- Upright slide for the sprung drive wheel of a mobile robot. Two stand side by side, 90 mm apart, and their ends must hold that pitch.
- Ends: two steel plates, 4 mm thick, inner faces 205 mm apart, each with a reamed 10 mm hole. An M6 screw with an 18 mm washer comes from outside at each end and reaches 10.4 mm past the plate's outer face.
- Two linear ball bushes of 12 mm bore run on it, 10 mm up and down from rest.
- The lower bush presses sideways with up to 270 N, 25 to 45 mm above the lower plate.
- A 12 mm clamp collar near the top holds a spring, up to 99 N. A rubber ring at the foot stops the lower bush.
- Indoors, some damp. 1,200 a year.

Balls running on the rod need a hard, ground surface, so I start from hardened 12 mm shaft as sold and only turn its ends. With 270 N at 45 mm above the lower plate, bending is 270 × 45 × 160 / 205 = 9.5 N m. On a 12 mm section (170 mm³) that is 56 MPa, so the bore of the bushes can set the diameter.

The screws alone would let the pitch wander in their clearance. Each end therefore has a 9.98 mm spigot for the reamed hole. It leaves a 1 mm shoulder, and the shoulders stand 205 mm apart. The spigot is 3.5 mm long in a 4 mm plate, so the washer clamps the plate against the shoulder and not the spigot's end. M6 threads 15 mm deep take the screws with room to spare. The spigots have 0.5 mm chamfers to find their holes, and the running diameter 0.2 mm, which keeps most of the shoulder.

The model, in CadQuery:

```python
"""Guide rod."""

import math
import cadquery as cq

BASE_TOP = 249
PITCH = {3: 0.5, 4: 0.7, 5: 0.8, 6: 1}
TAP_DEPTH, DRILL_PAST, DRILL_POINT = 15, 4, 118
PLATE_Z = 36
PLATE_T = 4
TOP_T = 4
ROD_D = 12
ROD_SEAT, ROD_SEAT_PLAY, ROD_SPIGOT_L = 10, 0.02, 3.5  # spigots in reamed holes set the rods' pitch
FLOOR = PLATE_Z + PLATE_T
TOP_Z = BASE_TOP - TOP_T
FRAME_H = TOP_Z - FLOOR


def tan(degrees):
    return math.tan(math.radians(degrees))


def turned(corners):
    """A solid of revolution about z from its half section (radius, z)."""
    return cq.Workplane("XZ").polyline(corners).close().revolve(360, (0, 0), (0, 1))


def tapped_hole(d):
    core, deep = (d - PITCH[d]) / 2, TAP_DEPTH + DRILL_PAST
    return turned([(0, 0), (d / 2, 0), (d / 2, -TAP_DEPTH), (core, -TAP_DEPTH), (core, -deep), (0, -deep - core / tan(DRILL_POINT / 2))])


spigots = (
    cq.Workplane("XY", origin=(0, 0, -ROD_SPIGOT_L))
    .circle((ROD_SEAT - ROD_SEAT_PLAY) / 2)
    .extrude(FRAME_H + 2 * ROD_SPIGOT_L)
    .edges("%CIRCLE")
    .chamfer(0.5)
)
hole = tapped_hole(6)

rod = (
    cq.Workplane("XY")
    .circle(ROD_D / 2)
    .extrude(FRAME_H)
    .edges("%CIRCLE")
    .chamfer(0.2)
    .union(spigots)
    .cut(hole.mirror("XY").translate((0, 0, -ROD_SPIGOT_L)))
    .cut(hole.translate((0, 0, FRAME_H + ROD_SPIGOT_L)))
)

result = rod
```
